Twelve equal segments form the commutator of a 12 V motor. They are held in a moulded phenolic sleeve, and 600,000 are needed a year. Lengths count from the sleeve's winding-side end.

- Sleeve: 21 long, outer radius 10.5, bore 11 mm on a steel shaft. At least 0.8 mm of resin must stay between segment and bore.
- Running face: radius 11 after a final skim on the finished armature, with a gap between neighbours.
- Brushes: 6 mm wide, running from 9.3 to 15.3.
- Winding: two ends of 0.75 mm wire join each segment on the winding side, by heat and pressure.
- Current 8 A, about 32 A at a stall; up to 2,700 rpm.
- The segment must not lift out of the resin when hot.

The segment has to conduct, take a hot joint and stay anchored in resin. Copper strip, 5 mm wide and 1.21 mm thick, does all three, stamped and bent in one progressive tool.

The running length is 13 mm, from 4 to 17, which covers the brush track. At the winding end the strip splits into two tongues 1.9 mm wide. One bends outward as the hook for the wires; the other bends back inward as a claw. A single claw holds the far end. All three turn through 140°. The resin locks behind the two claws, so the segment can't lift. The claws stop 0.96 mm short of the bore.

The flat strip is skimmed round to radius 11, which takes 0.2 mm off its middle and leaves 1.0 mm there. Neighbours stay 0.34 mm apart at their inner corners and 0.7 mm at the face, with the resin 0.5 mm below it, so no slots need to be cut afterwards.

CAD program (build123d, mm):

```python
"""Commutator bar. Z is the shaft's axis; z = 0 lies 4 mm from the sleeve's winding-side end, and z rises away from the winding."""

from functools import cache
from build123d import *

UP = (Align.CENTER, Align.CENTER, Align.MIN)
BAR_L = 13
BAR_W = 5
BAR_T = 1.21
BAR_BEND = 1
COMM_R = 11
SKIM = 0.2
SKIM_L = 15
TANG_W = 1.9
TANG_ROOT = 0.6
TANG_L = 1.3
TANG_ANGLE = 140


def ring(outer, inner, length):
    """A plain ring, standing on z = 0; here it is what the skim cuts away."""
    with BuildPart() as p:
        Cylinder(outer / 2, length, align=UP)
        Cylinder(inner / 2, length, align=UP, mode=Mode.SUBTRACT)
    return p.part


@cache
def make_commutator_bar(skimmed=True):
    """Copper strip; a claw at each end is bent back into the resin, and the wire's hook stands beside the first."""
    middle, bend, aside = COMM_R + SKIM - BAR_T / 2, BAR_BEND + BAR_T / 2, (BAR_W - TANG_W) / 2
    with BuildPart() as p:
        with Locations((middle, 0, 0)):
            Box(BAR_T, BAR_W, BAR_L, align=UP)
        for y, z, way, angle in ((aside, 0, -1, TANG_ANGLE), (-aside, 0, -1, -TANG_ANGLE), (0, BAR_L, 1, TANG_ANGLE)):
            with BuildLine(Plane.XZ.offset(-y)) as path:
                root = Line((middle, z), (middle, z + way * TANG_ROOT))
                arc = JernArc(root @ 1, root % 1, bend, angle)
                PolarLine(arc @ 1, TANG_L, direction=arc % 1)
            with BuildSketch(Plane.XY.offset(z)):
                with Locations((middle, y)):
                    Rectangle(BAR_T, TANG_W)
            sweep(path=path.line)
        if skimmed:
            add(ring(2 * COMM_R + 2, 2 * COMM_R, SKIM_L), mode=Mode.SUBTRACT)
    return p.part


result = make_commutator_bar()
```
